Installers screw EN 60715 rails, slotted at 25 mm, to this panel with 4.2 mm tapping screws, load it with up to 5 kg of 1,000 V DC devices in two rows, and lift panel and devices out of the wall box together. It sits on 8.5 mm bosses that rise 15 mm from the box floor: four at 157 x 257 mm about the centre, which take 4.2 x 16 mm screws, and plain supports at 157 x 100 and 100 x 248, in a room 178 x 278 mm. The two device rows leave a 35 mm strip free across the middle; 50,000 panels are needed a year.

Rails may go at several heights, so the panel offers a field of pilots, 6 x 10 at 25 mm, in place of a few fixed holes. Each pilot is 3.4 mm at the front with a lead-in, and runs 9 mm deep through an 8.5 mm boss.

Making the whole panel 9 mm thick would be heavy and sink badly in the mould. The plate is 3 mm, stiffened behind by 1.6 mm ribs that join the bosses. Flame-retardant PC-ABS suits live gear, and a straight-pull injection mould forms it all.

At 170 x 270 mm it drops into the room with 4 mm to spare all round. Corner sockets, 9.2 mm wide, find the bosses before the screws go in. Two 20 mm holes in the free strip take a thumb and finger for lifting it out.

The model, in build123d:

```python
"""Mounting grid."""

from math import radians, tan
from build123d import *

DRAFT = 0.6
WALL = 3
LIP = 2
BORE_LEAD = 0.4
PILOT = 3.4
SCREW_HOLE = 4.8
BOSS = 8.5
GRID_WIDTH, GRID_LENGTH, GRID_THICK, GRID_CORNER, GRID_RIB = 170, 270, 9, 6.5, 1.6
GRID_PITCH, GRID_HOLES = 25, (6, 10)  # the holes meet the slots of an EN 60715 hat rail, 35 x 7.5, slotted at 25
GRID_SCREWS = (GRID_WIDTH - 2 * GRID_CORNER, GRID_LENGTH - 2 * GRID_CORNER)
GRID_SOCKET, FINGER_HOLE, FINGER_PITCH = 9.2, 20, 2 * GRID_PITCH


def grid_pilots():
    """Pilots for the installer's screws: widest at the front, where each has a lead-in."""
    r = PILOT / 2
    with BuildPart() as pilot:
        with BuildSketch():
            Polygon((0, 0), (GRID_THICK, 0), (GRID_THICK, r - GRID_THICK * tan(radians(DRAFT))), (BORE_LEAD, r), (0, r + BORE_LEAD), align=None)
        revolve(axis=Axis.X)
    return [Pos(0, spot.position.X, spot.position.Y) * pilot.part for spot in GridLocations(GRID_PITCH, GRID_PITCH, *GRID_HOLES)]


back = Plane.YZ.offset(GRID_THICK)
with BuildPart() as grid:
    with BuildSketch(Plane.YZ):
        RectangleRounded(GRID_WIDTH, GRID_LENGTH, GRID_CORNER)
    extrude(amount=GRID_THICK, taper=DRAFT)
    # Pockets in the back leave a border, ribs, a boss at each crossing, and corner sockets that find the base's bosses
    with BuildSketch(back):
        RectangleRounded(GRID_WIDTH - 2 * LIP, GRID_LENGTH - 2 * LIP, GRID_CORNER - LIP)
        with GridLocations(GRID_PITCH, 0, GRID_HOLES[0], 1):
            Rectangle(GRID_RIB, GRID_LENGTH, mode=Mode.SUBTRACT)
        with GridLocations(0, GRID_PITCH, 1, GRID_HOLES[1]):
            Rectangle(GRID_WIDTH, GRID_RIB, mode=Mode.SUBTRACT)
        with GridLocations(GRID_PITCH, GRID_PITCH, *GRID_HOLES):
            Circle(BOSS / 2, mode=Mode.SUBTRACT)
        with GridLocations(*GRID_SCREWS, 2, 2):
            Circle(GRID_CORNER, mode=Mode.SUBTRACT)
            Circle(GRID_SOCKET / 2)
    extrude(amount=WALL - GRID_THICK, taper=DRAFT, mode=Mode.SUBTRACT)
    add(grid_pilots(), mode=Mode.SUBTRACT)
    # Holes for the grid's own screws, and for a thumb and finger between the two rows of devices
    with Locations(Plane.YZ):
        with GridLocations(*GRID_SCREWS, 2, 2):
            Hole(SCREW_HOLE / 2)
        with GridLocations(FINGER_PITCH, 0, 2, 1):
            Hole(FINGER_HOLE / 2)

result = grid.part
```
